Wanted, ten a year: a sprung link for the middle finger of a hand orthosis, between a finger plate and a fingertip plate, that spans the two outer finger joints without a hinge. From the finger plate's pivot, at the finger's centre, one end turns on an axis 32.5 mm ahead and 1.5 mm below, crossing a plate 18.5 mm wide, where a hub, which turns with it in a pocket of the plate, grips it with an M2 set screw from below, 5.9 mm to the little-finger side. The other end crosses a fingertip plate 17 mm wide, on an axis that lies 65 mm ahead and 52 mm below in the fist, and 65 mm ahead and 2 mm below when the finger is straight. It should pull the two together with 6 to 7 N in the fist and only lightly when straight, for 75,000 closings. On the thumb side, where it passes, the neighbouring finger's plate begins 12.7 mm from the centre.

The two axes are 60 mm apart in the fist and 32.5 mm when the finger is straight, so the link has to fold. I give it a coil as its elbow, 44.5 mm from the upper axis and 26.7 mm from the lower, which stands up over the straight finger.

It is 1.2 mm wire of 301, with four and a quarter turns of 14 mm mean diameter in the fist, stress-relieved after winding. The legs bend too, and their 72 mm count as 0.55 turns more, which leaves about 1.6 N mm per degree. The fist spreads it by 71 degrees, so 114 N mm act on an 18.5 mm lever and pull with 6.2 N. The coil's far side lies 25.5 mm from the line of pull, and there the wire sees about 990 MPa, its curvature included. That is 54% of the 1850 MPa that such wire has, about the limit for 100,000 loadings. So 75,000 closings leave next to no reserve, and one spring must be cycled that often before the rest are wound. Over the straight finger 6 degrees of spread remain.

The program draws the spring free, as it is wound. Wound to the shape that it has in the fist, it would not pull there at all, so it is wound 71 degrees further closed: 4.43 turns of 13.4 mm mean diameter, with the two axes 30 mm apart.

The upper leg runs down the gap 11.5 mm from the centre, then kinks inward, so that the coil lies over its own finger and ends short of the neighbour. A flat 0.2 mm deep takes the set screw.

CAD program (CadQuery, mm):

```python
"""Middle spring, drawn free, as it is wound. The fist spreads it by 71 degrees.

Origin on the finger plate's pivot; x runs toward the wrist, y toward the little finger, z up.
"""

import math
import cadquery as cq

FLAT_DEPTH, FLAT_L = 0.2, 3.4  # ground on the upper leg for the hub's set screw
FINGER_W = 18.5
LEG_Z = -1.5
TIP_X = -32.5
POCKET_W = 15.3
POCKET_PLAY = 0.25
HUB_T = 3
HUB_Y = POCKET_W / 2 - POCKET_PLAY
NAIL_W = 17
NAIL_EDGE_R = 1
PAIRS = {
    "thumb side": (65, -56.5, -58, (-9.5, 3), (7.5, 4), (24, 12)),
    "little side": (55, -49, -53, (-15, -1), (8, 3), (23.5, 8)),
}
WEARER_KNUCKLE = complex(10, -15.5)  # the knuckles' axis, from the pivot
WEARER_NAIL = complex(-8, 13.5)  # the fingertip plate's hole, from the end joint of a straight finger
FINGER_WIRE, FINGER_COIL_R, FINGER_COIL_PITCH, FINGER_BEND_R = 1.2, 7, 1.4, 2.8  # one fine wire for all four
LEG_Y = -11.5  # the legs run in the gap beside the plate
OUTER_CORNER_Y = -15.5  # the index spring's lower corner; the other three stay in the gap
NAIL_ANGLE = 175  # of the fingertips to the back of the hand
FIST_SPREAD = 71  # degrees by which the fist opens the middle spring, so it is wound this much further closed
# pair, bones, bent, upper, coil, turns, lower
FINGERS = {
    "index": ("thumb side", (37, 21), 85, [], (-64.5, LEG_Y, -17), 4, (-68, -34)),
    "middle": ("thumb side", (43, 24), 85, [(-53, LEG_Y, -8.5), (-68, -5, -17.5)], (-70, -5, -25.5), 4, (-73, -41)),
    "ring": ("little side", (39, 23), 90, [(-47, LEG_Y, -8.5), (-63, -5, -18)], (-63, -5, -26), 4, (-63, -43)),
    "little": ("little side", (33, 19), 90, [(-39, LEG_Y, -1.5), (-47, -3.5, -4)], (-56, -3.5, -17), 5, (-57, -36)),
}


def polar(radius, angle):
    return complex(radius * math.cos(math.radians(angle)), radius * math.sin(math.radians(angle)))


def xz(place):
    return place.real, place.imag


def fist(finger):
    """The angles of the wearer's knuckle, middle joint and end joint in the fist."""
    pair, _, middle, *_ = FINGERS[finger]
    knuckle = PAIRS[pair][0]
    return knuckle, middle, NAIL_ANGLE - knuckle - middle


def wearer(finger, angles):
    """The wearer's middle joint and the fingertip plate's hole at these angles, in the finger plate's frame."""
    (first, second), (knuckle, middle, end) = FINGERS[finger][1], angles
    joint = WEARER_KNUCKLE * polar(1, -knuckle) - first
    return joint, joint - polar(second, middle) + WEARER_NAIL * polar(1, middle + end)


def wound(centre, first, second, radius, turns, sense):
    """Where a coil about y meets legs that come from first and go to second (x, z): its starting angle and
    the angle it is wound through, in degrees from +x toward +z. sense: 1 if it is wound that way, else -1."""
    def touch(far, way):
        dx, dz = far[0] - centre[0], far[1] - centre[1]
        return math.degrees(math.atan2(dz, dx) + way * math.acos(radius / math.hypot(dx, dz)))
    start, end = touch(first, sense), touch(second, -sense)
    return start, 360 * turns + (sense * (end - start)) % 360


def on_coil(centre, radius, angle, y):
    place = complex(*centre) + polar(radius, angle)
    return cq.Vector(place.real, y, place.imag)


def finger_wire(finger):
    """A finger spring's upper leg, coil and lower leg in the fist, as the corners of its centre line."""
    _, _, _, kinks, (coil_x, coil_y, coil_z), turns, lower = FINGERS[finger]
    centre, (nail_x, nail_z) = (coil_x, coil_z), xz(wearer(finger, fist(finger))[1])
    upper = [cq.Vector(TIP_X, FINGER_W / 2, LEG_Z), cq.Vector(TIP_X, LEG_Y, LEG_Z), *[cq.Vector(*kink) for kink in kinks]]
    start, turned = wound(centre, (upper[-1].x, upper[-1].z), lower, FINGER_COIL_R, turns, 1)
    out_y = coil_y - FINGER_COIL_PITCH * turned / 360
    first = [*upper, on_coil(centre, FINGER_COIL_R, start, coil_y)]
    second = [on_coil(centre, FINGER_COIL_R, start + turned, out_y), cq.Vector(lower[0], out_y, lower[1]),
              cq.Vector(nail_x, max(out_y, OUTER_CORNER_Y), nail_z), cq.Vector(nail_x, NAIL_W / 2 - NAIL_EDGE_R, nail_z)]
    return dict(d=FINGER_WIRE, bend_r=FINGER_BEND_R, first=first, second=second, centre=centre, radius=FINGER_COIL_R, turned=turned,
                flat=cq.Vector(TIP_X, HUB_Y - HUB_T / 2, LEG_Z - FINGER_WIRE / 2 + FLAT_DEPTH))


def released(first, second, centre, radius, turned, **rest):
    """The same spring free of load: the lower leg is swung back about the coil, which is narrower for its longer winding."""
    radius *= turned / (turned + FIST_SPREAD)
    axis = complex(*centre)
    swung = [axis + (complex(p.x, p.z) - axis) * polar(1, FIST_SPREAD) for p in second[1:]]
    lower = [cq.Vector(place.real, p.y, place.imag) for place, p in zip(swung, second[1:])]
    start, turned = wound(centre, (first[-2].x, first[-2].z), xz(swung[0]), radius, int(turned // 360), 1)
    first = [*first[:-1], on_coil(centre, radius, start, first[-1].y)]
    second = [on_coil(centre, radius, start + turned, second[0].y), *lower]
    return dict(first=first, second=second, centre=centre, radius=radius, turned=turned, **rest)


def make_torsion_spring(d, bend_r, first, second, centre, radius, turned, flat):
    foot = cq.Vector(centre[0], first[-1].y, centre[1])
    rise = second[0].y - foot.y
    plane = cq.Plane(origin=foot, xDir=first[-1] - foot, normal=(0, rise, 0))
    left = plane.yDir.dot(first[-1] - first[-2]) < 0
    count = math.ceil(turned / 90)
    pitch, step = abs(rise) * 360 / turned, abs(rise) / count
    turn = (-turned if left else turned) / count
    quarter_turns = [
        cq.Wire.makeHelix(pitch, step, radius, lefthand=left)
        .moved(plane.location * cq.Location((0, 0, k * step), (0, 0, k * turn)))
        .Edges()[0]
        for k in range(count)
    ]
    upper, lower = [cq.Wire.makePolygon(leg).fillet(bend_r) for leg in (first, second)]
    path = cq.Wire.assembleEdges([*upper.Edges(), *quarter_turns, *lower.Edges()])
    spring = (
        cq.Workplane(cq.Plane(origin=first[0], normal=first[1] - first[0]))
        .circle(d / 2)
        .sweep(path, transition="transformed", clean=False)
    )
    ground = cq.Workplane("XY", origin=flat.toTuple()).rect(2 * d, FLAT_L).extrude(-d)
    return spring.cut(ground)


result = make_torsion_spring(**released(**finger_wire("middle")))
```
